A hire drone's battery, 1.2 kg and 150 x 50 mm underneath, is strapped down on a flat deck; something between them must stop it sliding and keep it off the screw heads. From the battery's centre, with x across and y along it, the deck has M3 button heads 1.65 mm high at x 4.9, y ±62.7 and x -19.4, y ±76.7, strap slots that begin at x -23.2 and 23.0, and openings to be left free: a slot 27.5 x 3.5 mm along y at the centre, and two 2.2 mm tie holes at x 13.5, y ±5.5. A second battery lies on a mirror-image place. In a 2 g pull-up each bears down with 24 N, outdoors at -10 to 40 °C, and 300 pieces are needed a year.

Grip and a little height are all that is asked, so this is self-adhesive EPDM sheet, laser-cut without a tool. At 2 mm thick it lifts the battery 0.35 mm above the screw heads. The 24 N on roughly 1,460 mm2 is only 0.016 MPa, which hardly squeezes it; a hard-pulled strap adds to that, so the margin should be tried.

The width is 40 mm, which leaves about 3 mm to the strap slots on either side. The ends run to blunt points about 34 mm from the centre, well short of the screws at 62.7 mm.

A middle slot of 28.5 x 4.5 mm clears the deck's slot by 0.5 mm all round. A trapezoid window on each side leaves the tie holes open. Only one side needs that window, but with both the pad is symmetrical and can go on either way round.

The model, in build123d:

```python
"""Battery pad."""

from build123d import *

WINDOW_R = 1.2
PAD_SLOT = (27.5, 3.5)
PAD_T, PAD_HALF, PAD_SHOULDER, PAD_TIP = 2, 20, 16, 36
PAD_WINDOW = (16.5, 8.5, 0, 19.5, 11)


def rounded(corners, radius=0):
    """A polygon with round corners; a corner may bring its own radius as a third number."""
    points = [c[:2] for c in corners]
    area = sum(a[0] * b[1] - a[1] * b[0] for a, b in zip(points, points[1:] + points[:1]))
    with BuildSketch(mode=Mode.PRIVATE) as shape:
        Polygon(*(points if area > 0 else points[::-1]), align=None)
        for c in corners:
            if r := c[2] if len(c) > 2 else radius:
                fillet(shape.vertices().sort_by_distance((*c[:2], 0))[0], r)
    return shape.sketch


def strap_slots(long_x, short_x, y, long_half, short_half):
    """A trapezoid slot and its mirror images."""
    return [
        rounded([(s * long_x, at - long_half), (s * short_x, at - short_half), (s * short_x, at + short_half), (s * long_x, at + long_half)], WINDOW_R)
        for s in (1, -1) for at in sorted({y, -y})
    ]


outline = rounded([(0, -PAD_TIP, 4), (PAD_HALF, -PAD_SHOULDER), (PAD_HALF, PAD_SHOULDER), (0, PAD_TIP, 4), (-PAD_HALF, PAD_SHOULDER), (-PAD_HALF, -PAD_SHOULDER)], 3)
windows = strap_slots(*PAD_WINDOW)
with BuildPart() as pad:
    with BuildSketch():
        add(outline)
        add(windows, mode=Mode.SUBTRACT)
        SlotOverall(PAD_SLOT[0] + 1, PAD_SLOT[1] + 1, rotation=90, mode=Mode.SUBTRACT)
    extrude(amount=PAD_T)

result = pad.part
```
